The ball screw that moves a furnace's hot chamber hangs from a bearing at its top. This part holds that bearing and the motor's stand. Sizes are from the screw's axis; ± means left and right.
- It lies on the upper end of a channel-shaped bed, whose shoulders begin at ±38 mm and extend from 3 to 36 mm behind. They have M5 threads at ±46 mm, 12 mm behind, and ±52 mm, 28 mm behind, and 4 mm pin holes at ±58 mm, 12 mm behind. A round pin is pressed into the left hole, a diamond pin into the right.
- The bearing unit sits on top: pilot 36 mm, M4 screws on a 31.1 mm square.
- Two motor cheeks stand on top at ±32 mm, with M4 threads 15 mm in front and 13 mm behind.
- A cover's ledge hangs underneath, with M4 threads at ±15 mm, 33 mm in front.
- A jam puts 1130 N on the screw, up or down.
- Bearing and bed must line up again after dismantling.
- Quantity: 30 a year.

Bearing and bed must stay in line, so the pilot bore and the pin holes are milled in one set-up. The plate is 6061, 140 × 79 × 14 mm, anodised.

The bore is 36 mm with a small lead-in on top. Two 4 mm pin holes, 116 mm apart, locate the plate on the bed. They are 10 mm deep and leave 4 mm of metal above, so the pins are shut in. The diamond pin lets the holes' distance stray by 0.05 mm.

Screws come from both sides. The bed's and ledge's heads are sunk in the top. The cheeks' heads are sunk in the underside, because the cheeks cover their holes from above. The two M4 threads in the front edge, at ±33 mm, take no screw, as the cover is screwed to its ledge. They can be left out.

In a jam the screw may push the plate up, in front of its M5 screws. Tipping about the rear edge, each front screw takes 1130 × 36 × 24 / (2 × (24² + 8²)) = 763 N, or 54 MPa. Across the bore the plate bends with 1130 × 92 / 4 / (43 × 14² / 6) = 19 MPa. Both are low.

CAD program (OpenSCAD, mm):

```openscad
// Growth head plate.

$fn = 96;
eps = 0.01;

SIDES = [-1, 1];
PITCH = [[4, 0.7]];
CLEAR = [[4, 4.5], [5, 5.5]];
SINK = [[4, 8], [5, 10]];
DOWEL_D = 4;  // ISO 2338 m6
DOWEL_LENGTH = 16;
LEAD_IN = 0.5;
BED_V = 36;
HEAD_T = 14;
HALF_WIDTH = 70;
CHEEK_X = 32;
CHEEK_SCREWS = [for (s = SIDES, v = [-15, 13]) [s * CHEEK_X, v]];
HEAD_DOWELS = [for (s = SIDES) [s * 58, 12]];
HEAD_SCREWS = [for (s = SIDES, p = [[46, 12], [52, 28]]) [s * p[0], p[1]]];
// FK12 support unit
SUPPORT_PILOT = 36;
SUPPORT_PITCH = 31.1;
COVER_V = -39;
COVER_SCREW_X = 33;
FRONT = COVER_V - 4;
LEDGE_SCREWS = [for (s = SIDES) [s * 15, -33]];


// Four points on the corners of a centred square.
function corners(width) = [for (a = SIDES, b = SIDES) [a * width / 2, b * width / 2]];

// Holes that go up from z = 0.
module drill(diameter, points, depth) {
    for (p = points)
        translate([p[0], p[1], -eps])
            cylinder(d = diameter, h = depth + eps);
}

// Turns holes over, to go down from the plate's top.
module from_top() {
    translate([0, 0, HEAD_T])
        mirror([0, 0, 1])
            children();
}

// Blind tapped hole; the core hole runs three pitches deeper.
module tap(thread, depth) {
    pitch = lookup(thread, PITCH);
    drill(thread - pitch, [[0, 0]], depth + 3 * pitch);
    drill(thread, [[0, 0]], depth);
}

module counterbore(thread, points, sunk) {
    drill(lookup(thread, CLEAR), points, HEAD_T + eps);
    drill(lookup(thread, SINK), points, sunk);
}

// A fitted bore through the plate, with a lead-in at its top.
module seat(diameter) {
    r = diameter / 2;
    rotate_extrude()
        polygon([
            [0, -eps],
            [r, -eps],
            [r, HEAD_T - LEAD_IN],
            [r + LEAD_IN + eps, HEAD_T + eps],
            [0, HEAD_T + eps]
        ]);
}

module rounded(u0, u1, v0, v1, radius) {
    offset(r = radius)
        offset(delta = -radius)
            translate([u0, v0])
                square([u1 - u0, v1 - v0]);
}

module head_plate() {
    difference() {
        linear_extrude(HEAD_T)
            rounded(-HALF_WIDTH, HALF_WIDTH, FRONT, BED_V, 1);

        seat(SUPPORT_PILOT);
        drill(DOWEL_D, HEAD_DOWELS, DOWEL_LENGTH / 2 + 2);
        drill(4, corners(SUPPORT_PITCH), HEAD_T + eps);
        from_top() counterbore(5, HEAD_SCREWS, 5.5);
        counterbore(4, CHEEK_SCREWS, 6);

        // spare M4 threads in the front edge; the cover is screwed to its ledge
        for (s = SIDES)
            translate([s * COVER_SCREW_X, FRONT, HEAD_T / 2])
                rotate([-90, 0, 0])
                    tap(4, 8);

        from_top() counterbore(4, LEDGE_SCREWS, 6);
    }
}

head_plate();
```
